Grip and quiet under the front of a humanoid's metal foot. The foot's underside is flat there. Coordinates run from the ankle, y backward.

- Outline, the same on both sides: front edge at y = −148; corners at x 36, y −148 (radius 26), x 52, y −105 (radius 90) and x 46, y −10 (radius 200).
- An arch begins at y = −52; behind that the foot is clear of the floor as far as the heel.
- The robot weighs about 69 kg and may stand on this part alone.
- Smooth indoor floors; it must not slip, and worn pieces are replaced.
- 200 a year.

The balance of a walking robot depends on where its foot's edge really is. So the sole follows the foot's outline all the way round and ends square at y = −52, where the arch begins.

Rubber gives the grip and takes the knock out of each step. The area is roughly 9,000 mm², so the whole 677 N presses with only about 0.08 MPa. At that pressure 5 mm of solid rubber hardly squashes, and the ankle still feels a firm floor.

A flat pad of even thickness can be cut from sheet by laser, so no mould is needed and a new one is cheap. It has no holes, so its whole upper face can be bonded to the foot. It is symmetrical and fits left and right.

CAD program (FreeCAD, mm):

```python
"""Toe sole. x and y run from the ankle; z = 0 is the floor, 56 below it, and the top face at z = 5 is bonded to the foot."""

import math
import FreeCAD as App
import Part
from FreeCAD import Vector

SOLE_T = 5
FOOT = [(36, -148, 26), (52, -105, 90), (46, -10, 200), (46, 77, 28)]
FOOT_ARCH = (-52, 32)


def flipped(points):
    return [(-u, *rest) for u, *rest in points]


def both(half):
    """A symmetric outline from its right half."""
    return half + flipped([p for p in half if p[0]])[::-1]


def outline(corners):
    """A face through corners (u, v, corner radius)."""
    points, ends, edges = [Vector(u, v, 0) for u, v, r in corners], [], []
    for k, (here, (_, _, r)) in enumerate(zip(points, corners)):
        back = (points[k - 1] - here).normalize()
        on = (points[(k + 1) % len(points)] - here).normalize()
        half_angle = back.getAngle(on) / 2
        tangent = r / math.tan(half_angle)
        middle = here + (back + on).normalize() * (r / math.sin(half_angle) - r)
        ends.append((here + back * tangent, middle, here + on * tangent))
    for k, (start, middle, end) in enumerate(ends):
        edges.append(Part.LineSegment(ends[k - 1][2], start).toShape())
        edges.append(Part.Arc(start, middle, end).toShape())
    return Part.Face(Part.Wire(edges))


y0 = -160
y1 = FOOT_ARCH[0]

pad = outline(both(FOOT)).extrude(Vector(0, 0, SOLE_T))
pad = pad.common(Part.makeBox(120, y1 - y0, SOLE_T, Vector(-60, y0, 0)))

result = pad
Part.show(result)
```
